Background: a two-step gear takes the drive from a servo's motor pinion to the next wheel. It turns at 5,400 rpm on a fixed, greased steel pin of 1 mm. Heights are from the thrust seat under it.

Requirements:
- Input: nylon pinion of 9 teeth, 20 degrees, shift +0.7, on 5.30 mm centres, up to 1.15 mm high. It is moulded for 5.26 mm centres, as it swells in room air. Its hub ends at -0.25 mm. Force 1.1 N at stall, ratio 47:9.
- Output: acetal wheel of 41 teeth, 22.5 degrees, shift -0.4, on 5.60 mm centres, from 1.15 to 2.25 mm. Force 4.3 N at stall, ratio 41:9.
- That wheel's 1.2 mm shaft stands 5.6 mm from the pin.
- Another gear's underside lies at 2.55 mm on the same pin. Leave 0.05 mm of float at each end.
- The case's deck lies at -0.2 mm.
- 1,000,000 a year, for dry and damp air.

Both forces are small, so I start with plain nylon, moulded in one piece in a spark-eroded insert. Since the input pinion swells as the wheel does, I give the wheel the same moulded centres of 5.26 mm. That makes its module 0.188 mm, and both grow into place.

The wheel is 0.8 mm wide, which puts 3 x 1.1 / (0.8 x 0.188) = 22 MPa on its teeth before notch effects, with 3 as their form factor, and leaves 0.3 mm to the wheel above. The upper pinion's teeth are stouter, with a factor of 1.7, but see more: 1.7 x 4.3 / (1.1 x 0.224) = 30 MPa. Damp nylon yields at some 45 MPa, so neither tooth bends over at stall, and the forces fall once the gear turns. But the notch at the upper pinion's root raises its stress some 1.8 times, to 1.8 x 30 = 54 MPa: the root's surface yields at stall, and many stalls may crack it. So damp gears from the first shots must be stalled over and over. If their roots crack, the gear must be of glass-filled nylon, which bears some 100 MPa when damp, with the wheel's teeth recut, as it swells less. Its tip radius of 4.52 mm clears the neighbouring shaft by 0.48 mm.

The upper pinion has 9 teeth of module 0.224 mm, with 0.29 mm of wall between root and bore. The whole gear is 2.45 mm high, which gives the float asked for. Its bore is 1.03 mm with a lead-in.

The deck is only 0.25 mm under the wheel, so the gate sits in a dimple 0.3 mm deep, outside the thrust face, where its stub can't rub.

CAD program (CadQuery, mm):

```python
"""First gear. z = 0 is the wheel's underside, 0.05 mm above the thrust seat; the heights named _Z count from the servo's base."""

from math import acos, cos, pi, radians, sin, tan
import cadquery as cq

BOTTOM_H = 5.7
MIDDLE_H = 10.3
SEAM_Z = BOTTOM_H + MIDDLE_H
DECK_SUNK = 1.1  # below the middle case's upper rim
DECK_Z = SEAM_Z - DECK_SUNK
CENTRES, MOTOR_CENTRES = 5.6, 5.3  # from the gear pin to the output and to the motor
SWELL = 0.04  # the first pair is nylon: it is moulded for centres this much shorter, and grows into them in room air
MESHES = [(9, 47, 20, 0.7, 0.7, 1.25, MOTOR_CENTRES - SWELL), (9, 41, 22.5, 0.4, 0.85, 1.1, CENTRES),
          (8, 26, 22.5, 0.6, 0.8, 1.15, CENTRES), (7, 23, 25, 0.45, 0.8, 1.1, CENTRES)]
WIDTHS = [0.8, 1.1, 2.3, 4.2]  # of the wheels
BACKLASH, TIP_ROOM = 0.04, 0.045
ROOT_ROUND = 0.45  # the height of the round root, in modules
LEAD_IN = 0.2  # of the small bores
RUN = 0.03
FLOAT, WHEEL_GAP = 0.05, 0.3  # between faces that bear on each other, and between wheels that pass
PIN_D = 1
GATE_X, DIMPLE_D, DIMPLE = -2.9, 1.1, 0.3  # the wheels' gates lie sunk, outside the thrust faces
GEAR1_SEAT = 0.2
GEAR1_Z = DECK_Z + GEAR1_SEAT + FLOAT
GEAR2_Z = GEAR1_Z + WIDTHS[0] + WHEEL_GAP
GEAR3_Z = GEAR2_Z + WIDTHS[1] + WHEEL_GAP
OUTPUT_Z = GEAR3_Z + WIDTHS[2] + WHEEL_GAP
COLLAR_Z = OUTPUT_Z + WIDTHS[3] + FLOAT  # the output's bearing hangs down to here
RIBS_Z = COLLAR_Z + 3 * FLOAT  # and the stop ribs and the pin's upper seat to here
GEAR_H = [GEAR3_Z - FLOAT - GEAR1_Z, OUTPUT_Z - FLOAT - GEAR2_Z, RIBS_Z - FLOAT - GEAR3_Z]  # gears 1 to 3, wheel and pinion together


def polar(r, angle):
    return r * cos(angle), r * sin(angle)


def teeth(mesh, pinion, gap_toward_minus_x=False):
    """Involute outline of a mesh's pinion or wheel, with round roots. The pinion takes the shift, the wheel gives it up."""
    z1, z2, pressure_angle, shift, pinion_addendum, wheel_addendum, centres = mesh
    m, alpha = 2 * centres / (z1 + z2), radians(pressure_angle)
    z, x, addendum = (z1, shift, pinion_addendum) if pinion else (z2, -shift, wheel_addendum)
    pitch_r = m * z / 2
    base_r, tip_r = pitch_r * cos(alpha), pitch_r + m * (addendum + x)
    root_r = tip_r - m * (pinion_addendum + wheel_addendum) - TIP_ROOM
    foot_r = max(base_r, root_r + ROOT_ROUND * m)
    involute = lambda angle: tan(angle) - angle
    half = lambda r: (pi / 2 + 2 * x * tan(alpha)) / z - BACKLASH / 4 / pitch_r + involute(alpha) - involute(acos(base_r / r))
    middle_r = 0.6 * foot_r + 0.4 * tip_r
    first = (gap_toward_minus_x and z % 2 == 0) * pi / z
    outline = cq.Workplane("XY").moveTo(*polar(foot_r, first - half(foot_r)))
    for k in range(z):
        a = first + 2 * k * pi / z
        outline = (
            outline
            .threePointArc(polar(middle_r, a - half(middle_r)), polar(tip_r, a - half(tip_r)))
            .threePointArc(polar(tip_r, a), polar(tip_r, a + half(tip_r)))
            .threePointArc(polar(middle_r, a + half(middle_r)), polar(foot_r, a + half(foot_r)))
            .threePointArc(polar(root_r, a + pi / z), polar(foot_r, a + 2 * pi / z - half(foot_r)))
        )
    return outline.close()


def eased_pinion(outline, height):
    """The teeth's upper ends are chamfered, to slide into mesh."""
    tip_r = max(v.Center().Length for v in outline.vertices().vals())
    cone = cq.Solid.makeCone(tip_r - 0.12 + height, tip_r - 0.12, height)
    return outline.extrude(height).intersect(cq.Workplane(obj=cone))


k = 0
shaft_d = PIN_D
on_pin = True

bore = cq.Workplane("XY").circle((shaft_d + RUN) / 2).extrude(GEAR_H[k])
lead_in = cq.Solid.makeCone(shaft_d / 2 + LEAD_IN, shaft_d / 2, LEAD_IN)
dimple = cq.Solid.makeCone(DIMPLE_D / 2, (DIMPLE_D - DIMPLE) / 2, DIMPLE, pnt=cq.Vector(GATE_X, 0, 0))

gear = (
    teeth(MESHES[k], False, on_pin)
    .extrude(WIDTHS[k])
    .union(eased_pinion(teeth(MESHES[k + 1], True, on_pin), GEAR_H[k]))
    .cut(bore)
    .cut(cq.Workplane(obj=lead_in))
    .cut(cq.Workplane(obj=dimple))
)

result = gear
```
